The front part of our pool robot's roof is also its carrying handle. Datum: floor under the robot's middle, x to the right, y to the rear.

Underneath, a hood with a hand recess gives it four 2.9 mm screws from below, at (±109, -136, 254.5) and (±108, -96, 252). Eight hooks hold the hood under the shell's front ledge, about 215 mm up; it slides back to come free. The shell offers two bosses at (±133, -22, 240) for 3.5 mm screws, which the owner reaches with the lid open. The lid's seam runs from (±170, -37) through (±100, -47) and (±57, -60) to (±46, -80). A latch, up to 86 mm wide, needs free space behind y = -103. The roof's front edge lies at y = -181, about 285 mm up.

A gloved hand must close round the bar. It lifts with 150 N at (0, -163) while the robot drains. Trapped air must escape as it sinks. The robot stands in sun and chlorine; 80,000 a year.

Lifting decides the structure. The hand pulls at y = -163, ahead of all screws, so the front pair takes more than its share: up to 150 x 67 / 40 / 2 = 126 N each if the cover tips about the second pair. Thread-forming screws with nearly 7 mm in a boss should carry that; a pull test will show.

The hand hole is about 190 mm wide and 55 mm deep. It leaves a bar some 30 mm deep in front, and runs into the latch's notch at the rear. A collar round the hole turns the thin roof into a channel section that bends little. Its edges round the hole lie at the hand, and so do the two corners where the hole meets the notch. Square ones would dig into the fingers under 150 N, so the edges have a 1 mm radius and the corners one of about 2 mm.

I mould it in ASA, which keeps colour and toughness in sun. The roof is 3 mm thick. Two feet reach down to the shell's bosses, so the owner needs only those two screws to open the front.

A lip follows the lid's seam, and a land under the edge shuts on the shell. A 9 x 3.5 mm slot at the front lets air out.

CAD program (CadQuery, mm):

```python
"""Handle cover."""

import math
import cadquery as cq

WALL = 2.6  # covers and ducts
DRAFT = 0.7
SEAM = 0.15  # gap between two covers; the hull is the pump's suction side, so they close tightly
TAP = {2.9: (2.3, 3.3, 6.6), 3.5: (2.8, 4.0, 7.8), 4.2: (3.4, 4.7, 9.4)}  # thread-forming screw: pilot, clearance hole, boss
CREASE = [(0, -192, 139), (59, -191, 141), (118, -178, 145), (163, -138, 154), (177, -80, 171), (178, -20, 191),
          (174, 38, 211), (165, 94, 225), (135, 146, 234), (77, 179, 236), (0, 188, 235)]  # foot of the ribbed band
RIM = [(0, -178, 213), (54, -175, 214), (105, -160, 217), (143, -123, 223), (155, -74, 230), (153, -20, 240),
       (148, 32, 253), (138, 78, 266), (110, 113, 274), (60, 131, 276), (0, 136, 276)]  # top of the shell
EAVES = [(0, -181, 277), (54, -176, 273), (106, -158, 259), (144, -122, 240), (155, -74, 232)]  # lower edge of the handle cover; the lid follows RIM
HEM_Z = 80
ROOF_MIDDLE = (0, 35, 275)
ROOF_HALFWAY = [281, 279, 275, 271, 269, 268, 271, 274, 277, 277, 277]  # roof height at 0.55 of the way out to each station
EAVES_H, EAVES_R, LID_GAP, COVER_STEP = 7.5, 4, 0.6, 1.2
LAND_GAP = 0.1
COVER_SEAM = [(43, -103), (46, -80, 8), (57, -60, 10), (100, -47, 90), (170, -37)]  # x, y: rear edge of the handle cover
HAND_HOLE = [(0, -153), (52, -150, 100), (98, -131, 13), (88, -103, 16), (45, -96, 60), (0, -96)]
HAND_EDGE_R, HAND_CORNER_R, HAND_END = 1, 1.5, -80  # rounds of its edges and of its corners with the latch's notch, which the draft widens to 2; y where its cut ends in the notch
COVER_SCREW = (133, -22, 240)  # under the lid
HOOD_END, HOOD_SCREWS = -84, [(109, -136, 254.5), (108, -96, 252)]


def rounds(points, z, inset=0.0):
    """Start, middle, end and centre of the round at each corner (x, y) or (x, y, radius), at height z. An inset draws the rounds inward."""
    corners = [cq.Vector(p[0], p[1], z) for p in points]
    area = sum(p.x * q.y - q.x * p.y for p, q in zip(corners, corners[1:] + corners[:1]))
    found = []
    for k, (p, c) in enumerate(zip(points, corners)):
        r = p[2] if len(p) > 2 else 0
        if not r:
            found.append((c, c, c, c))
            continue
        a, b = (corners[k - 1] - c).normalized(), (corners[(k + 1) % len(corners)] - c).normalized()
        half = a.getAngle(b) / 2
        inward = (a + b).normalized()
        centre = c + inward * (r / math.sin(half))
        size = 1 - math.copysign(inset, b.cross(a).z * area) / r
        arc = [c + a * (r / math.tan(half)), centre - inward * r, c + b * (r / math.tan(half))]
        found.append((*(centre + (v - centre) * size for v in arc), centre))
    return found


def shape(points, z, inset=0.0):
    """A level face from corners (x, y) or (x, y, radius)."""
    ends, edges = rounds(points, z, inset), []
    for k, (start, middle, end, _) in enumerate(ends):
        before = ends[k - 1][2]
        if (start - before).Length > 1e-6:
            edges.append(cq.Edge.makeLine(before, start))
        if (end - start).Length > 1e-6:
            edges.append(cq.Edge.makeThreePointArc(start, middle, end))
    return cq.Face.makeFromWires(cq.Wire.assembleEdges(edges))


def both(half):
    """A symmetric outline from its right half."""
    return [*half, *[(-p[0], *p[1:]) for p in reversed(half) if p[0]]]


def rect(x0, x1, y0, y1, r):
    return [(x0, y0, r), (x1, y0, r), (x1, y1, r), (x0, y1, r)]


def prism(points, start, end, draft=DRAFT):
    """The outline drawn out along Z. It narrows toward end by the draft, for which all its corners must be round."""
    if not draft:
        return cq.Solid.extrudeLinear(shape(points, start), cq.Vector(0, 0, end - start))
    inset = abs(end - start) * math.tan(math.radians(draft))
    near, far = rounds(points, start), rounds(points, end, inset)
    sides = []
    for k, (a, b) in enumerate(zip(near, far)):
        flat = cq.Wire.makePolygon([near[k - 1][2], a[0], b[0], far[k - 1][2]], close=True)
        sides.append(cq.Face.makeFromWires(flat))
        u, v = a[0] - a[3], a[2] - a[3]
        section = cq.Face.makeFromWires(cq.Wire.makePolygon([a[3], a[0], b[0], b[3]], close=True))
        corner = cq.Solid.revolve(section, math.degrees(u.getAngle(v)), a[3], a[3] + u.cross(v))
        sides += [f for f in corner.Faces() if f.geomType() == "CONE"]
    return sewn([shape(points, start), shape(points, end, inset), *sides])


def peg(d, start, end, x, y, draft=DRAFT):
    """A round boss or core pin along Z, d across at start."""
    length = abs(end - start)
    return cq.Solid.makeCone(d / 2, d / 2 - length * math.tan(math.radians(draft)), length, cq.Vector(x, y, start), cq.Vector(0, 0, end - start))


def slab(x0, x1, y0, y1, z0, z1):
    return cq.Solid.makeBox(x1 - x0, y1 - y0, z1 - z0, cq.Vector(x0, y0, z0))


def pair(*solids):
    """The solids and their mirror images on the left side."""
    return [*solids, *(s.mirror("YZ") for s in solids)]


def outward(k):
    """Level unit normal of the body at station k."""
    if k in (0, 10):
        return cq.Vector(0, 1 if k else -1, 0)
    before, after = (cq.Vector(*CREASE[i][:2]) for i in (k - 1, k + 1))
    run = (after - before).normalized()
    return cq.Vector(run.y, -run.x, 0)


STATIONS = range(len(CREASE))
UP = cq.Vector(0, 0, 1)


def shifted(points, out=0.0, up=0.0, z=None):
    return [p + outward(k) * out + UP * (up if z is None else z - p.z) for k, p in enumerate(points)]


def roof(s, up=0.0, out=0.0):
    """Stations of the top of lid and handle cover, s of the way from the middle to the edge."""
    middle, points = cq.Vector(*ROOF_MIDDLE), []
    for k in STATIONS:
        edge = (cq.Vector(*EAVES[k]) if k < len(EAVES) else cq.Vector(*RIM[k]) + UP * LID_GAP) + UP * EAVES_H - middle
        cubic = (edge.z - (ROOF_HALFWAY[k] - middle.z) / 0.55**2) / 0.45
        rise = ((edge.z - cubic) * s * s + cubic * s**3) * (s > 0.05)
        points.append(middle + cq.Vector(edge.x, edge.y, 0) * s + outward(k) * (out * s) + UP * (rise + up))
    return points


def slopes(points):
    """Tangents, at the first and last station, of the smooth, closed and symmetric curve through stations."""
    loop = [p.toTuple() for p in points] + [(-p.x, p.y, p.z) for p in points[-2:0:-1]]
    weights = [(n, -3 * (math.sqrt(3) - 2) ** n) for n in range(1, 10)]
    return [cq.Vector(*(sum(w * (loop[(k + n) % len(loop)][i] - loop[k - n][i]) for n, w in weights) for i in range(3))) for k in (0, 10)]


def arcs(points):
    """That curve as two splines, on the right and then on the left."""
    ways = slopes(points)
    return [
        cq.Edge.makeSpline(
            [cq.Vector(s * p.x, p.y, p.z) for p in points],
            tangents=[cq.Vector(s * w.x, w.y, w.z) for w in ways],
            parameters=[float(k) for k in STATIONS],
            scale=False,
        )
        for s in (1, -1)
    ]


def level_face(points):
    return cq.Face.makeFromWires(cq.Wire.assembleEdges(arcs(points)))


def strips(rows):
    rings = [arcs(r) for r in rows]
    return [cq.Face.makeRuledSurface(a, b) for low, high in zip(rings, rings[1:]) for a, b in zip(low, high)]


def sewn(faces):
    return cq.Solid.makeSolid(cq.Shell.makeShell(faces)).fix()


def dome(up, out=0.0, reach=1.0):
    """The roof as a smooth sheet."""
    rows = [roof(0.04 + (reach - 0.04) * k / 4, up, out) for k in range(5)]
    rings = [arcs(r) for r in rows]
    halves = [cq.Solid.makeLoft([cq.Wire.assembleEdges([r[side]]) for r in rings]) for side in (0, 1)]
    return [level_face(rows[0]), *(f for h in halves for f in h.Faces())]


def crown(top=0.0):
    """Lid and handle cover as one full body with a rounded edge."""
    edge = [roof(1, top - EAVES_R * (1 - math.cos(a)) - 0.5 * math.sin(a), EAVES_R * (math.sin(a) - 1) - 0.15) for a in (k * math.pi / 8 for k in range(5))]
    return sewn([*dome(top, -EAVES_R - 0.15), *strips([*edge, roof(1, -EAVES_H)]), *dome(-EAVES_H)])


def under_roof(depth, inset):
    """The room that lies depth under the roof and inset from its edge."""
    edge = roof(1, -depth, -inset)
    foot = shifted(edge, 2, z=HEM_Z)
    return sewn([*dome(-depth, -inset), *strips([edge, shifted(edge, 0.4, -EAVES_H), foot]), level_face(foot)])


def roof_level(depth):
    """All that lies depth or more under the roof, to well beyond its edge."""
    edge = roof(1.12, -depth)
    foot = shifted(edge, z=HEM_Z)
    return sewn([*dome(-depth, reach=1.12), *strips([edge, foot]), level_face(foot)])


def land(high, inner):
    """A level strip under the edge of lid and handle cover, which shuts on the shell's ledge."""
    top = [cq.Vector(*p) for p in RIM]
    rows = [shifted(top, -0.7, LAND_GAP), shifted(top, high / 60 - 0.7, high), shifted(top, -inner, high), shifted(top, high / 60 - inner, LAND_GAP)]
    return sewn(strips([*rows, rows[0]]))


def cover_plan(gap):
    """All that lies in front of the seam between handle cover and lid, with the notch for the latch."""
    seam = [(x - gap * (k < 3), y + gap, *r) for k, (x, y, *r) in enumerate(COVER_SEAM)]
    return both([*seam, (seam[-1][0], -230)])


def hand_hole(grow=0.0, to_notch=False):
    """The hole's outline. To the notch, it runs on into the latch's notch, with a round at each corner between them."""
    half = [(x + grow * (x > 70), y + grow * (1 if y > -120 else -1), *[v + grow for v in r]) for x, y, *r in HAND_HOLE[1:-1]]
    if to_notch:
        x, y, _ = half.pop()
        half += [(x, y, HAND_CORNER_R), (x, HAND_END, 5)]
    return both(half)


x, y, z = COVER_SCREW
opened = crown(COVER_STEP).cut(prism(hand_hole(0.6, True), 300, 255, 1.5))  # hand hole
rims = [e for e in opened.Edges() if HAND_HOLE[0][1] < e.positionAt(0.5).y < HAND_END and abs(e.tangentAt(0.5).z) < 0.5]  # its upper and lower edges
cover = opened.fillet(HAND_EDGE_R, rims)
cover = cover.cut(under_roof(WALL - COVER_STEP + 0.4, 3.2).cut(prism(hand_hole(3.4), 310, 255, 0.5)))  # hollow, with a collar round the hand hole

lip = prism(cover_plan(1), 240, 300, 0).cut(prism(cover_plan(-3.5), 230, 310, 0))
lip = under_roof(-COVER_STEP - 1.3, 6).intersect(lip).intersect(slab(-200, 200, -91, 0, 200, 300))
cover = cover.fuse(lip.cut(under_roof(0.6, 2.6)))  # raised lip along the lid; it ends behind the hand hole's rounded corners
cover = cover.fuse(land(6, 2.2).intersect(slab(-200, 200, HOOD_END + SEAM, 0, 200, 300)))
cover = cover.intersect(prism(cover_plan(0), 220, 300, 0))
cover = cover.cut(prism(rect(-4.5, 4.5, -176, -172.5, 1.5), 295, 270, 0))  # air vent

bosses = [peg(TAP[2.9][2] + 0.6, zs + 25, zs, xs, ys) for xs, ys, zs in HOOD_SCREWS]
(x0, y0, _), (x1, y1) = COVER_SEAM[-2:]
stand = (
    cq.Workplane(cq.Plane(origin=(x, y0 + (y1 - y0) * (x - x0) / (x1 - x0), z), xDir=(y0 - y1, x1 - x0, 0), normal=(x1 - x0, y1 - y0, 0)))
    .polyline([(-3.2, 0), (0.15, 0), (-0.15, 22), (-3.5, 22)])
    .close()
    .extrude(7, both=True)
    .val()
)
below = roof_level(0.2)
cover = cover.fuse(*pair(*(below.intersect(s) for s in [*bosses, stand]), prism(rect(x - 6.5, x + 6.5, y - 21.8, y + 6, 1), z, z + WALL)))
cover = cover.cut(*pair(
    cq.Solid.makeCylinder(TAP[3.5][1] / 2, 5, cq.Vector(x, y, z - 1)),
    *(peg(TAP[2.9][0] + 0.1, zs - 1, zs + 8, xs, ys, 0.6) for xs, ys, zs in HOOD_SCREWS),
))

result = cq.Workplane(obj=cover)
```
